Job: close the underside of a small servo, house its control board and help to hold its lead. Heights run down from the joint face; the output axis is x = y = 0.
- Passes a 12 x 23.2 mm outline, y from 6 to -17.2; at most 7 mm deep.
- Board 0.8 mm thick, underside at 1.9 mm, 9.8 mm wide, y from 3.7 to -15.4, sides rounded about y = 0 and -11.7. It hangs on soldered joints and has parts beneath.
- Ribs of the case above reach 0.9 mm in, within a round-ended outline 10.24 mm wide.
- The motor's end also reaches 0.9 mm in: 10 mm across, rounded about y = -11.7, with flats at y = -7.7 and -15.7.
- Lead: three 1.1 mm cores side by side, centre at 2.45 mm, leaving at +y. A tongue 3.2 mm wide at y = 4 to 4.8 comes down to 2 mm and must squeeze it. The lead bends along the end inside the outline.
- Four 1.2 mm screws at x = ±4.7, y = 4.7 and -15.9; heads 2.2 x 0.9 mm, seated at 4.8 mm.
- Dry use; 100,000 a year.

A tray 6 mm deep puts the screw heads 0.3 mm inside the bottom face, so the servo can rest flat. I injection mould it in PA6-GF30. The draft runs inward from the joint face, which keeps the whole tray inside the outline.

The room is 10.3 mm wide at the rim and registers on the case's ribs with 0.03 mm of play a side. The side walls are 0.85 mm and the floor 0.9 mm. The corners are recessed for the heads, and the room steps in above the recesses to keep plastic under the clamping load.

Four small ledges stand 0.15 mm below the board. They don't strain its solder joints, but they catch it if something presses on it.

The lead leaves through a slot 3.4 mm wide. Its floor lies 0.9 mm under the tongue, so the 1.1 mm cores are squeezed by 0.2 mm. Outside, a channel 4.6 mm wide and 1.2 mm deep lets the lead turn along the end.

CAD program (CadQuery, mm):

```python
"""Bottom cover. Z runs up from its underside; the joint face is at z = 6."""

import math

import cadquery as cq

CASE_W, CASE_L, CASE_R, LEAD_END_Y = 12, 23.2, 0.8, 6
CASE_Y = LEAD_END_Y - CASE_L / 2
LOWER_SEAM_Z = 6
EDGE_R = 0.3
SEAM_BREAK = 0.1
CHANNEL_W, CHANNEL_DEPTH = 4.6, 1.2
DRAFT = 0.5
WALL = 0.9
END_WALL = 0.8
FLOOR_R = 0.3
BOARD_ROOM_W = 10.3
RIB_W = 0.9
ROOM_LEAD_Y = LEAD_END_Y - CHANNEL_DEPTH - END_WALL
PIN_Y = -6.1
MOTOR_CENTRES = 5.6
MOTOR_Y = PIN_Y - MOTOR_CENTRES
SCREW_INSET = 1.3
SCREW_HOLE_D = 1.3
NOTCH_W, NOTCH_H = 2.6, 1.2
SCREWS = [(x * (CASE_W / 2 - SCREW_INSET), CASE_Y + y * (CASE_L / 2 - SCREW_INSET)) for y in (1, -1) for x in (1, -1)]
MOTOR_D = 10
MOTOR_FLATS = 8
MOTOR_ROOM_END_Y = MOTOR_Y - MOTOR_FLATS / 2 - (BOARD_ROOM_W - MOTOR_D) / 2
CORE_D, LEAD_Z = 1.1, 3.55
LEAD_SLOT_W = 3 * CORE_D + 0.1
LEAD_PINCH_H = 0.9
BOARD_Z = LEAD_Z + CORE_D / 2
LEDGE_X, LEDGE_Y, LEDGE_PLAY = 4.3, (-13.4, 1.2), 0.15


def level(z):
    return cq.Workplane("XY", origin=(0, 0, z))


def draft_inset(z):
    """How far the draft has drawn a wall in at z, from the joint face down."""
    return (LOWER_SEAM_Z - z) * math.tan(math.radians(DRAFT))


def case_plan(z):
    """Rounded case outline, with the lead's channel in its end."""
    inset = draft_inset(z)
    x, r = CASE_W / 2 - inset, CASE_R - inset
    top, bottom = LEAD_END_Y - inset, LEAD_END_Y - CASE_L + inset
    channel_x = CHANNEL_W / 2 + inset
    channel_y = LEAD_END_Y - CHANNEL_DEPTH - inset
    return (
        level(z)
        .moveTo(channel_x, channel_y)
        .lineTo(channel_x, top)
        .lineTo(x - r, top)
        .tangentArcPoint((x, top - r), relative=False)
        .lineTo(x, bottom + r)
        .tangentArcPoint((x - r, bottom), relative=False)
        .lineTo(r - x, bottom)
        .tangentArcPoint((-x, bottom + r), relative=False)
        .lineTo(-x, top - r)
        .tangentArcPoint((r - x, top), relative=False)
        .lineTo(-channel_x, top)
        .lineTo(-channel_x, channel_y)
        .close()
        .val()
    )


def room_plan(z):
    """Round about the output axis, round about the motor, and cut flat at both ends."""
    inset = draft_inset(z)
    r = BOARD_ROOM_W / 2 - inset
    lead_y, end_y = ROOM_LEAD_Y - inset, MOTOR_ROOM_END_Y + inset
    a = math.asin(lead_y / r)
    b = math.asin((MOTOR_Y - end_y) / r)
    lead_x, lead_mid = r * math.cos(a), (r * math.cos(a / 2), r * math.sin(a / 2))
    end_x, end_mid = r * math.cos(b), (r * math.cos(b / 2), MOTOR_Y - r * math.sin(b / 2))
    return (
        level(z)
        .moveTo(-lead_x, lead_y)
        .lineTo(lead_x, lead_y)
        .threePointArc(lead_mid, (r, 0))
        .lineTo(r, MOTOR_Y)
        .threePointArc(end_mid, (end_x, end_y))
        .lineTo(-end_x, end_y)
        .threePointArc((-end_mid[0], end_mid[1]), (-r, MOTOR_Y))
        .lineTo(-r, 0)
        .threePointArc((-lead_mid[0], lead_mid[1]), (-lead_x, lead_y))
        .close()
        .val()
    )


# Tray, with the lead's channel down its end
cover = cq.Workplane(obj=cq.Solid.makeLoft([case_plan(LOWER_SEAM_Z), case_plan(0)]))
cover = cover.faces("<Z").edges().fillet(EDGE_R)
cover = cover.faces(">Z").edges().chamfer(SEAM_BREAK)

# Corners recessed for the screw heads
notches = (
    cq.Workplane("XY", origin=(0, CASE_Y, 0))
    .rarray(CASE_W, CASE_L, 2, 2)
    .rect(2 * NOTCH_W, 2 * NOTCH_W)
    .extrude(NOTCH_H)
    .edges("|Z")
    .fillet(NOTCH_W - SCREW_INSET)
)
cover = cover.cut(notches)

# Room of the board, stepped in over the recesses
steps = level(0).pushPoints(SCREWS).circle(NOTCH_W - SCREW_INSET + WALL).extrude(NOTCH_H + WALL)
room = (
    cq.Workplane(obj=cq.Solid.makeLoft([room_plan(LOWER_SEAM_Z), room_plan(WALL)]))
    .cut(steps)
    .faces("<Z")
    .edges()
    .fillet(FLOOR_R)
)
cover = cover.cut(room)

# Ledges under the board's edges
ledges = (
    level(WALL)
    .pushPoints([(x * (LEDGE_X + RIB_W / 2), y) for y in LEDGE_Y for x in (1, -1)])
    .rect(RIB_W, RIB_W)
    .extrude(BOARD_Z - LEDGE_PLAY - WALL)
)
cover = cover.union(ledges)

# Slot of the lead, and the screws' holes
lead_slot = (
    level(LEAD_Z - LEAD_PINCH_H / 2)
    .center(0, ROOM_LEAD_Y)
    .rect(LEAD_SLOT_W, 4 * END_WALL)
    .extrude(LOWER_SEAM_Z)
)
screw_holes = level(NOTCH_H).pushPoints(SCREWS).circle(SCREW_HOLE_D / 2).extrude(LOWER_SEAM_Z)
cover = cover.cut(lead_slot).cut(screw_holes)

result = cover
```
